In each leg of a six-legged walker, an air cylinder stands rod down beside a two-piece guide tube, and this part ties them together. Take the cylinder's mounting face as z = 0, on its axis: a 22 mm threaded nose passes down through the part to a nut 32 mm across flats, which needs room for a spanner, while a 27 mm cap stands above. Parallel to it, 32 mm away, two 20 mm tubes meet end to end at z = 12; both must be gripped, and the lower one located by an M6 dog-point screw at z = 1, from the side away from the cylinder. The cylinder pushes with 294 N, the tube joint carries about 10 N·m of bending, the work is outdoors, and six are needed a year.

The part is a plate for the cylinder and a clamp for the tubes, milled in one piece from 6061-T6.

The plate is 10 mm thick with a 22.1 mm hole. Where it joins the clamp, 17 mm from the cylinder's axis, 294 N × 17 mm on a 30 × 10 mm section gives 10 MPa.

The clamp is 44 mm high, from z = −10 to 34, so each tube is held over 22 mm. It rises from the plate and does not hang below it: the nut's corners reach 18.5 mm from the axis, and a clamp face at 17 mm would foul them. Below the plate only the bare tube stands beside the nut, 3.5 mm clear of its corners. Above, the face clears the cylinder's cap by 3.5 mm.

A 1.5 mm slit and two M5 screws, one 11 mm to each side of the tube joint, close the 20 mm bore on both tubes. The M6 hole for the dog-point screw meets the lower tube at z = 1.

The part in CadQuery (millimetres):

```python
"""Nose block. Origin on the lift axis, in the cylinder's mounting face. It joins upper tube and guide sleeve above its plate, so that a spanner has room on the nose nut."""

import cadquery as cq

CLEAR = {3: 3.4, 4: 4.5, 5: 5.5, 6: 6.6, 8: 8.2}
SET_D = 6
EDGE = 0.5  # lead-in on bores and shaft ends
SLIT = 1.5
NOSE_D = 22
GUIDE_Y = 32  # lift axis to guide axis
WINDOW_R = 6
TUBE_D = 20
BLOCK_W, BLOCK_EAR, BLOCK_R, CLAMP_X = 30, 25, 4, 17
NOSE_BLOCK_H, NOSE_PLATE_T, NOSE_CLAMP_Z = 44, 10, (1, 23)
NOSE_SEAT = NOSE_D + 0.1


def pin_cutter(d, start, end):
    """A plain hole from one point to another."""
    way = cq.Vector(*end) - cq.Vector(*start)
    return cq.Workplane(cq.Plane(origin=start, normal=way)).circle(d / 2).extrude(way.Length)


def clamp_cutter(d, head, tail):
    """A clamp screw's hole: clear from the head's face to the slit half way, tapped beyond."""
    middle = tuple((h + t) / 2 for h, t in zip(head, tail))
    return pin_cutter(CLEAR[d], head, middle).union(pin_cutter(d, head, tail))


plate = (
    cq.Workplane("XY")
    .moveTo(-BLOCK_W / 2, GUIDE_Y)
    .lineTo(-BLOCK_W / 2, 0)
    .threePointArc((0, -BLOCK_W / 2), (BLOCK_W / 2, 0))
    .lineTo(BLOCK_W / 2, GUIDE_Y)
    .close()
    .extrude(-NOSE_PLATE_T)
)

block = (
    cq.Workplane("XY", origin=((BLOCK_W / 2 - BLOCK_EAR) / 2, GUIDE_Y, -NOSE_PLATE_T))
    .box(BLOCK_EAR + BLOCK_W / 2, BLOCK_W, NOSE_BLOCK_H, centered=(True, True, False))
    .edges("|Z")
    .fillet(BLOCK_R - 1)
    .union(plate)
    .edges(cq.selectors.NearestToPointSelector((-BLOCK_W / 2, GUIDE_Y - BLOCK_W / 2, -NOSE_PLATE_T / 2)))
    .fillet(WINDOW_R - EDGE)
)

block = block.cut(cq.Workplane("XY").circle(NOSE_SEAT / 2).extrude(-NOSE_PLATE_T))

guide = cq.Workplane("XY", origin=(0, GUIDE_Y, -NOSE_PLATE_T))
block = (
    block.cut(guide.circle(TUBE_D / 2).extrude(NOSE_BLOCK_H))
    .faces(">Z")
    .edges(cq.selectors.RadiusNthSelector(-1))
    .chamfer(EDGE)
    .cut(guide.center(-BLOCK_EAR / 2, 0).rect(BLOCK_EAR, SLIT).extrude(NOSE_BLOCK_H))
)

for z in NOSE_CLAMP_Z:
    block = block.cut(clamp_cutter(5, (-CLAMP_X, GUIDE_Y + BLOCK_W / 2, z), (-CLAMP_X, GUIDE_Y - BLOCK_W / 2, z)))
block = block.cut(pin_cutter(SET_D, (0, GUIDE_Y, NOSE_CLAMP_Z[0]), (0, GUIDE_Y + BLOCK_W, NOSE_CLAMP_Z[0])))

result = block
```
